On a robot's arm a 45 mm pin carries the eye of a hydraulic rod. Between the eye's bearing and the arm's boss there is a gap, and your ring fills it.

Count from the boss's face outward. The bearing's side face is at 14 mm nominal. The boss and the arm's own seat are ground, and each may go up to 3 mm deeper to clean up. The real gap can thus reach 20 mm, so it is measured on every robot, and the rod must still run in its true plane. The bearing is 45 × 75 × 40 mm. Its inner ring stands still and takes the clamping force, about 80 kN from an M16 screw; its outer ring swings with the eye. The eye has a lip with a 67 mm opening, from 9 to 14 mm. Before the pin goes in, the ring has nothing else to hang on, and it must not fall out of line.

Outdoor-grade corrosion protection isn't needed. One per robot, 400 a year.

The ring has to touch the inner bearing ring only, yet hang in the eye's lip until the pin arrives. Two diameters do both, with some grease.

The body is 65 mm across and 12 mm long. It reaches 3 mm into the 67 mm opening, so it rests there during fitting and has 1 mm of air all round once the pin has centred it. But its centre of gravity is about 6 mm from the boss's face, and the lip only begins at 9 mm: left alone, the ring tips out while the eye is lifted in. Stiff grease between nose and inner ring must hold it until the boss stands behind it. A nose 54 mm across and 2 mm long then meets the inner ring and keeps the body clear of the swinging outer one.

The bore is 45.2 mm, an easy fit on the 45 mm pin. With its 0.5 mm chamfers the nose has about 530 mm² of face; 80 kN gives 150 MPa, which C45 bears.

It is turned from bar 21 mm long, not the nominal 14 mm as drawn, because the real gap can reach 20 mm. The extra 7 mm is all on the body's side toward the boss. That plain face is then faced to the measured gap in one setting, without touching the nose. Blackening is enough protection.

CAD program (build123d, mm):

```python
"""Crank spacer, drawn at the nominal gap: z counts from the boss's face. The blank is 7 longer on that side."""

from build123d import *

LEAD = 1                           # lead-in chamfer
RUN_OUT = 3                        # pitches drilled beyond a blind thread
BALANCE_Y = -356
ROD_BEARING, ROD_SPACER = (45, 75, 40), (54, 65)     # the spacer's nose, and its body, which nests in the rod eye until the pin is in
LUG_BOSS_Y = -322


def turned(profile, on=Plane.XY, mode=Mode.ADD, arc=360, start=0, blend=None):
    """Revolves a profile of (radius, height) about the normal of a face. blend: {corner's number: radius}."""
    across = on.x_dir.rotate(Axis((0, 0, 0), on.z_dir), start)
    with BuildSketch(Plane(on.origin, x_dir=across, z_dir=across.cross(on.z_dir))) as half:
        with BuildLine():
            Polyline(*profile, close=True)
        make_face()
        for k, radius in (blend or {}).items():
            fillet(half.vertices().sort_by_distance((*profile[k], 0))[0], radius)
    revolve(half.sketch.faces(), Axis(on.origin, on.z_dir), arc, mode=mode)


def drill(*groups):
    for h in groups:
        steps = [(h.d, h.depth), h.sink]
        if h.pitch and not h.through:
            steps.append((tap_drill(h), h.depth + RUN_OUT * h.pitch))
        for d, depth in steps:
            if d:
                with BuildSketch(h.face.offset(LEAD)) as pattern:
                    with Locations(*h.points):
                        Circle(d / 2)
                extrude(pattern.sketch, -depth - LEAD, mode=Mode.SUBTRACT, clean=False)
        for p in h.points if h.cone else ():
            countersink(Plane(h.face * Pos(*p)), h.cone)


def countersink(face, d):
    turned([(0, -d / 2), (d / 2 + LEAD, LEAD), (0, LEAD)], face, Mode.SUBTRACT)


def tap_drill(h):
    return round(h.d - h.pitch + 0.001, 1)


def stepped(steps, z, lead=LEAD):
    """The outline of a shaft or bore from z through steps of (diameter, end), with a chamfer at both ends (negative in a bore)."""
    points = []
    for d, to in steps:
        points += [(d / 2, z), (d / 2, to)]
        z = to
    (r0, z0), (r1, z1) = points[0], points[-1]
    return [(r0 - lead, z0), (r0, z0 + abs(lead)), *points[1:-1], (r1, z1 - abs(lead)), (r1 - lead, z1)]


def from_profiles(outside, bore=None, *holes):
    with BuildPart() as piece:
        turned(outside + (bore[::-1] if bore else [(0, outside[-1][1]), (0, outside[0][1])]))
        drill(*holes)
    return piece.part


def plain_bore(d, z0, z1):
    return stepped([(d, z1)], z0, -LEAD / 2)


ROD_SPACER_LENGTH = LUG_BOSS_Y - BALANCE_Y - ROD_BEARING[2] / 2
CRANK_SPACER = (stepped([(ROD_SPACER[1], ROD_SPACER_LENGTH - 2), (ROD_SPACER[0], ROD_SPACER_LENGTH)], 0, LEAD / 2), plain_bore(ROD_BEARING[0] + 0.2, 0, ROD_SPACER_LENGTH))

result = from_profiles(*CRANK_SPACER)
```
